- Couples a mountainboard's wheel to the gear that drives it, and centres the gear on the wheel.
- Datum: axle centre, z outward from the inner face of the gear case's baseplate.
- Gear: collar of 64.94 mm ending at z = 39, with five M4 threads on a 50 mm circle.
- A V-ring 75 mm across sits on that collar, and its back must be supported at z = 37.
- Wheel: seat at z = 50.5; hub nose of 38 mm g6 reaches inward from there, by up to 9 mm. Five M4 screws come through its spokes on a 74 mm circle, halfway between the gear's bolts. There is free space between the spokes.
- A fixed 16 mm spacer passes through the middle; its 18 mm shoulder ends at z = 38.5 and must be held in.
- 15 N m with shocks. Mud and hosing. 400 a year.

Gear and wheel must share one centre, so the plate is a turned part with two pilots: 65 mm for the gear's collar, 2 mm deep, and 38 H7 for the wheel's nose, 9.5 mm deep. The second is cut in soft jaws bored to the plate's own flange.

A 2 mm web lies between them. Its 16.4 mm bore leaves a 0.2 mm grease gap round the spacer and holds the 18 mm shoulder in. A 76 mm flange from z = 37 to 41 backs the V-ring, interrupted only by five 6 mm notches.

Further out the body shrinks to 65 mm, with five lugs 8 mm wide that reach 41 mm, only where the wheel's screws need thread. Each thread is 9.5 mm long, and one of those notches behind it takes the end of tap and screw. A screw carries just 15 N m / 5 / 37 mm = 81 N, so threads in 6061-T6 will do. The gear bolts seat at z = 49, and their heads stand up between the spokes.

The model, in CadQuery:

```python
"""Wheel plate."""

from math import cos, hypot, radians, sin
import cadquery as cq

CLEAR = {2.5: 2.7, 3: 3.4, 4: 4.5, 5: 5.3}
COUNTERBORE_D = 7.5  # for an M4 cap head
LEAD_IN = 0.4
COLLAR_D = 65
COLLAR_TOP = 39
WHEEL_BOLTS, WHEEL_BOLT_CIRCLE, GEAR_BOLT_SEAT_Z = 5, 50, 49
LID_TOP = 29
FACE_T = 1
FACE_TOP = LID_TOP + FACE_T
V_RING_FITTED = 7
PLATE_Z = FACE_TOP + V_RING_FITTED
PLATE_BACK_D, PLATE_BACK_TOP, PLATE_D, PLATE_TOP = 76, 41, 65, 50.5
LUG_R, LUG_W, LUG_TIP_R, LUG_ROOT_R = 41, 8, 2, 3.5
LUG_HOLE_CIRCLE, LUG_RUN_OUT_D = 74, 6  # the notch behind each lug takes the end of tap and bolt
WHEEL_PILOT_D = 38  # H7, on the g6 nose of the wheel's hub, which holds the inner 6001 bearing: with the pilot on its collar, the play of the two fits alone lets the gear run out by up to 0.11
PLATE_WEB, PLATE_BORE = 2, 16.4  # the bore is a grease gap round the spacer
PLATE_POCKET_D, PLATE_POCKET_CIRCLE = 9, 52


def polar(r, angle, x=0):
    return (x + r * cos(radians(angle)), r * sin(radians(angle)))


def ring_of(circle, count, start=0, x=0):
    return [polar(circle / 2, start + k * 360 / count, x) for k in range(count)]


GEAR_BOLTS = ring_of(WHEEL_BOLT_CIRCLE, WHEEL_BOLTS)
LUG_ANGLE = 180 / WHEEL_BOLTS


def turned(profile):
    """A solid of revolution from (radius, z) corners."""
    return cq.Workplane("XZ").polyline(profile).close().revolve(360, (0, 0), (0, 1))


def wheel_plate_star():
    height = PLATE_TOP - PLATE_BACK_TOP
    return (
        cq.Workplane("XY", origin=(0, 0, PLATE_BACK_TOP))
        .circle(PLATE_D / 2)
        .extrude(height)
        .polarArray(0.75 * LUG_R, LUG_ANGLE, 360, WHEEL_BOLTS)
        .rect(LUG_R / 2, LUG_W)
        .extrude(height)
        .edges("|Z")
        .filter(lambda e: hypot(e.Center().x, e.Center().y) > LUG_R)
        .fillet(LUG_TIP_R)
        .edges("|Z")
        .filter(lambda e: hypot(e.Center().x, e.Center().y) < PLATE_D / 2 + 0.01 and abs(e.Center().y) > 1)
        .fillet(LUG_ROOT_R)
    )


def wheel_plate_room():
    """The pilot on the gear's collar, the grease gap round the spacer, and the pilot on the wheel's hub."""
    pilot, bore, wheel, web = COLLAR_D / 2, PLATE_BORE / 2, WHEEL_PILOT_D / 2, COLLAR_TOP + PLATE_WEB
    return [(0, PLATE_Z), (pilot + LEAD_IN, PLATE_Z), (pilot, PLATE_Z + LEAD_IN), (pilot, COLLAR_TOP), (bore, COLLAR_TOP), (bore, web),
            (wheel, web), (wheel, PLATE_TOP - 0.5), (wheel + 0.5, PLATE_TOP), (0, PLATE_TOP)]


back = cq.Workplane("XY", origin=(0, 0, PLATE_Z))
top = cq.Workplane("XY", origin=(0, 0, PLATE_TOP))
lug_holes = ring_of(LUG_HOLE_CIRCLE, WHEEL_BOLTS, LUG_ANGLE)

plate = (
    back.circle(PLATE_BACK_D / 2)
    .extrude(PLATE_BACK_TOP - PLATE_Z)
    .union(wheel_plate_star())
    .cut(turned(wheel_plate_room()))
)
plate = (
    plate.copyWorkplane(top)
    .pushPoints(GEAR_BOLTS)
    .cboreHole(CLEAR[4], COUNTERBORE_D, PLATE_TOP - GEAR_BOLT_SEAT_Z)
    .pushPoints(lug_holes)
    .hole(4)
    .pushPoints(ring_of(PLATE_POCKET_CIRCLE, WHEEL_BOLTS, LUG_ANGLE))
    .circle(PLATE_POCKET_D / 2)
    .cutBlind(PLATE_BACK_TOP - PLATE_TOP)
)
run_outs = (
    cq.Workplane("XY", origin=(0, 0, PLATE_Z))
    .pushPoints(lug_holes)
    .circle(LUG_RUN_OUT_D / 2)
    .extrude(PLATE_BACK_TOP - PLATE_Z)
)

result = plate.cut(run_outs)
```
